Spacer between a motor and the drive box on top of it; phase leads turn rearwards inside it, signal leads forwards. Datum: motor top, box centre line, box front edge; y runs rearwards.

- Motor: flat top 72 wide, ending at y = 152. A cover's edge may stand slightly proud over the last 2 mm. M4 threads at (±25, 19) and (±25, 137); 3 mm dowels at (24, 38) and (-24, 129), 5 high.
- Motor openings: phase leads x -10 to 16, y 60 to 72; signal leads x -23.5 to -14, y 111 to 126. Earth screw at (-23.5, 76).
- Box openings: phases x 20 to 27, y 90 to 114; signals x -27 to -16, y 45 to 66; earth lead x -27 to -20, y 84 to 106.
- Capacitor through both: 34.5 x 25, corners rounded to 4.2, at (0, 131.5).
- Box skirts: 65.4 apart.
- Phase leads, 2.4 thick, leave a grommet 1.5 high and need a 7 mm rise to turn. Keep them apart from signal leads.
- Conducts heat; IP54.
- 3,000 a year.

The height comes from the phase leads: 1.5 mm of grommet, 7 of bend and 1.2 of half a lead make 9.7, so the pedestal is 10 mm high. That is a stock thickness, and milling 6063-T6 flat bar needs no die and conducts heat well.

It is 65 mm wide, 0.2 clear of each skirt. Three rooms with 5 mm corners join the openings. A 2 mm rib parts the phase room from the signal room, which runs on into the capacitor's.

A groove 3 wide and 1.35 deep runs round rooms and screws on both faces, for a sponge gasket that closes flush. Metal then meets metal over more than 4,000 mm² and carries the heat. The rooms cost part of that path.

Dowel holes of 3.1 mm place it. A step 0.7 high and 2.4 long clears the cover's edge. The front end leans back 28° from upright.

The part in FreeCAD (millimetres):

```python
"""Pedestal. Built from its underside, under the front of the drive box."""

import math
import FreeCAD as App
import Part
from FreeCAD import Vector

CLEAR = {3: 3.4, 4: 4.5, 5: 5.5}
DOWEL_SLIP = 3.1
SPONGE_SEAT = 1.35
BODY_L = 218
PEDESTAL_W, PEDESTAL_T, PEDESTAL_AT, PEDESTAL_SLOPE = 65, 10, 62, 28
COVER_RELIEF = (2.4, 0.7)  # clears the rear cover's edge
BOX_AT = 66
MOUNTS = [(side * 25, y) for y in (19, 137) for side in (-1, 1)]
PEDESTAL_DOWELS = [(24, 38), (-24, 129)]
GASKET_RUN = (-29.6, 29.6, 12, 147.2)
GASKET_GROOVE = 3
PHASE_ROOM, SIGNAL_ROOM, CAPACITOR_ROOM, ROOM_R = (-12, 27, 57, 114), (-27, -14, 44, 123), (-18.5, 18.5, 117, 144.5), 5  # a rib parts live leads from 24 V leads


def slope(angle):
    return math.tan(math.radians(angle))


def room_block(room, r, height, more=0.0):
    left, right, front, rear = room
    block = Part.makeBox(right - left + 2 * more, rear - front + 2 * more, height, Vector(left - more, front - more, 0))
    uprights = [e for e in block.Edges if e.BoundBox.ZLength > height / 2]
    return block.makeFillet(r + more, uprights)


PEDESTAL_ROOMS = (PHASE_ROOM, SIGNAL_ROOM, CAPACITOR_ROOM)
PEDESTAL_FOOT, PEDESTAL_END = PEDESTAL_AT - BOX_AT, BODY_L - BOX_AT


def gasket_loop(wide, height):
    return room_block(GASKET_RUN, ROOM_R, height, wide / 2).cut(room_block(GASKET_RUN, ROOM_R, height, -wide / 2))


side_points = [
    Vector(-PEDESTAL_W / 2, y, z)
    for y, z in (
        (PEDESTAL_FOOT, 0),
        (PEDESTAL_END, 0),
        (PEDESTAL_END, PEDESTAL_T),
        (PEDESTAL_FOOT + PEDESTAL_T * slope(PEDESTAL_SLOPE), PEDESTAL_T),
    )
]
profile = Part.Face(Part.makePolygon(side_points + side_points[:1]))
pedestal = profile.extrude(Vector(PEDESTAL_W, 0, 0))

relief_l, relief_h = COVER_RELIEF
pedestal = pedestal.cut(Part.makeBox(PEDESTAL_W, relief_l, relief_h, Vector(-PEDESTAL_W / 2, PEDESTAL_END - relief_l, 0)))
for room in PEDESTAL_ROOMS:
    pedestal = pedestal.cut(room_block(room, ROOM_R, PEDESTAL_T))
for z in (0, PEDESTAL_T - SPONGE_SEAT):
    pedestal = pedestal.cut(gasket_loop(GASKET_GROOVE, SPONGE_SEAT).translated(Vector(0, 0, z)))
for points, d in ((MOUNTS, CLEAR[4]), (PEDESTAL_DOWELS, DOWEL_SLIP)):
    for x, y in points:
        pedestal = pedestal.cut(Part.makeCylinder(d / 2, PEDESTAL_T, Vector(x, y, 0)))

result = pedestal.removeSplitter()
Part.show(result)
```
